- Stands between the inner rings of a drone motor's two bearings and turns with the shaft.
- Bearings: 10 × 22 × 6 mm, with C3 play. Their facing sides are 11.5 mm apart, and each inner ring is 13.8 mm across.
- The outer rings are kept apart by a fixed aluminium tube with a 19 mm bore, 11.5 ± 0.02 mm long.
- Assembly: this piece is dropped in loose between the bearings, out of reach. Then a 10 mm shaft with a 0.5 mm chamfer is pressed through from above and must find its bore.
- The press may push about 750 N through it, and an M4 screw in the shaft's end then clamps it with up to about 3,000 N. None of that may reach the balls.
- Up to 6,300 rpm, warm.
- 12,000 a year.

Length matters most. If this spacer differs from the outer one by more than the bearings' end play, a few hundredths of a millimetre, the bearings are loaded along their axis. So it is turned from 6061-T6, which grows with heat like its neighbour, and faced to the same 11.5 mm within 0.02.

The body is 13 mm outside, within the 13.8 mm ring, so it touches nothing that stands still. The bore is 10.2 mm. Its ends have about 41 mm² of face, so the screw's 3,000 N is 73 MPa, well below the alloy's yield.

Dropped in loose, a plain tube could lie 3 mm off centre and block the shaft. A collar in the middle, 18.2 mm across and 2 mm wide, keeps it within 0.4 mm of the outer spacer's centre, and that spacer has another 0.1 mm of play in its own seat: 0.5 mm in all. The shaft's chamfer and the 0.3 mm chamfer in the bore together catch more than that. Once the shaft is in, this spacer can still sit 0.1 mm off centre on it, so the collar runs at least 0.2 mm clear of the outer spacer.

The part in build123d (millimetres):

```python
"""Inner spacer. Stands between the bearings' inner rings, so that neither the press nor the shaft's end screw loads the balls."""

from build123d import *

SHAFT_D = 10
BEARING_W = 6
BEARING_Z = (7, 24.5)


def outline(points, radius=0, plane=Plane.XY):
    turning = sum(a[0] * b[1] - a[1] * b[0] for a, b in zip(points, points[1:] + points[:1]))
    with BuildSketch(plane) as sketch:
        Polygon(*(points if turning > 0 else points[::-1]), align=None)
        if radius:
            fillet(sketch.vertices(), radius)
    return sketch.sketch


def corners(x0, x1, y0, y1):
    return [(x0, y0), (x1, y0), (x1, y1), (x0, y1)]


def turned(profile, axis=Axis.Z):
    """A body of revolution from (radius, place along the axis)."""
    section = outline(profile, plane=Plane.XZ if axis == Axis.Z else Plane.ZX)
    with BuildPart() as body:
        revolve(section, axis)
    return body.part


def ring(outside, bore, z0, z1):
    return turned(corners(bore / 2, outside / 2, z0, z1))


SPACER_BORE = 19
SPACER_L = BEARING_Z[1] - BEARING_Z[0] - BEARING_W
INNER_SPACER_D, INNER_SPACER_BORE, SPACER_LEAD_IN = 13, SHAFT_D + 0.2, 0.3
SPACER_COLLAR_D, SPACER_COLLAR_W = SPACER_BORE - 0.8, 2  # centres the inner spacer in the outer one until the shaft is in

with BuildPart() as spacer:
    add(ring(INNER_SPACER_D, INNER_SPACER_BORE, 0, SPACER_L))
    chamfer(spacer.edges().filter_by(GeomType.CIRCLE).group_by(SortBy.RADIUS)[0], SPACER_LEAD_IN)
    add(ring(SPACER_COLLAR_D, INNER_SPACER_D, (SPACER_L - SPACER_COLLAR_W) / 2, (SPACER_L + SPACER_COLLAR_W) / 2))

result = spacer.part
```
